A 20 mm propeller shaft leaves a watertight container through its end cap. Design the piece that carries the shaft seals. They must be replaceable from the wet side with the container shut.

- Cap: 20 mm thick, with a 55 mm bore. A bearing housing fills the inner 8 mm of that bore.
- Four M6 threads, 12 mm deep, lie on a 74 mm circle in the cap's outer face.
- Seals: two of 20 x 35 x 7 mm, the pressure type for 0.5 MPa, with a 2 mm support washer between them. Both face the water.
- Depth: 10 m of fresh water, so 0.1 MPa from outside.
- The joint to the cap must be watertight too.
- Quantity: two a year.

Everything here is round about the shaft, so I turn it from aluminium bar and anodise it. It enters from the wet side, so the seals come out with it while the container stays closed.

A pilot 54.95 mm across centres it in the cap. It goes 11 mm in, which leaves 1 mm to the bearing housing. A groove 51.8 mm across takes a 50 x 2 mm O-ring. Stretched into place, the ring is squeezed by about 18 %.

The seals need more length than the cap offers, so their 35 mm bore sits in a nose that stands 24 mm out of the cap. It is 17 mm deep for a stack of 16. Behind it, a 22 mm bore clears the shaft by 1 mm.

At 10 m the water pushes the housing inward with about 205 N, onto its 90 mm flange. Depth therefore seats the joint, and the four M6 screws carry little.

The model, in build123d:

```python
"""Seal housing. Z runs along the shaft into the container, from 0 at the cap's inner face; the cap's outer face is at -20."""

import math
from build123d import *

SHAFT_D = 20
CAP_BORE = 55
SEAL_PCD, SEAL_NOSE, SEAL_FLOOR, SEAL_GROOVE_D, SEAL_GROOVE = 74, -44, -27, 51.8, (-16, -13.3)
SHAFT_SEAL = (SHAFT_D, 35, 7)
SEAL_BOLT_TURN = 22.5
FLANGE_T = 10
LID_T = 20
CLEARANCE = {2: 2.4, 2.5: 2.9, 3: 3.4, 4: 4.5, 5: 5.5, 6: 6.6, 8: 9, 10: 11}
UP = (Align.CENTER, Align.CENTER, Align.MIN)


def half_section(*corners):
    """Half of a turned outline from (diameter, z) corners; a third figure chamfers that corner."""
    spots, points = [Vector(c[0] / 2, c[1]) for c in corners], []
    for k, (corner, spot) in enumerate(zip(corners, spots)):
        points += [spot + (other - spot).normalized() * corner[2] for other in (spots[k - 1], spots[(k + 1) % len(spots)])] if len(corner) > 2 else [spot]
    with BuildSketch(Plane.XZ) as sketch:
        with BuildLine():
            Polyline(*points, close=True)
        make_face()
    return sketch.sketch


def polar(r, angle):
    return r * math.sin(math.radians(angle)), r * math.cos(math.radians(angle))


def bolt_circle(pcd, count, first=0):
    return [polar(pcd / 2, first + 360 * k / count) for k in range(count)]


def holes(d, spots, z0, z1):
    """Holes along Z between two heights, in the part being built."""
    with Locations(*[(x, y, min(z0, z1)) for x, y in spots]):
        Cylinder(d / 2, abs(z1 - z0), align=UP, mode=Mode.SUBTRACT)


SEAL_BOLTS = bolt_circle(SEAL_PCD, 4, SEAL_BOLT_TURN)

pilot, (low, high) = CAP_BORE - 0.05, SEAL_GROOVE
with BuildPart() as part:
    revolve(half_section((SHAFT_SEAL[1], SEAL_NOSE, 0.8), (50, SEAL_NOSE, 1), (50, -LID_T - FLANGE_T), (90, -LID_T - FLANGE_T, 0.5), (90, -LID_T, 0.5), (pilot, -LID_T), (pilot, low), (SEAL_GROOVE_D, low),
                         (SEAL_GROOVE_D, high), (pilot, high), (pilot, -9, 1), (22, -9), (22, SEAL_FLOOR), (SHAFT_SEAL[1], SEAL_FLOOR)), Axis.Z)  # two seals 20 x 35 x 7
    holes(CLEARANCE[6], SEAL_BOLTS, -LID_T - FLANGE_T, -LID_T)

result = part.part
```
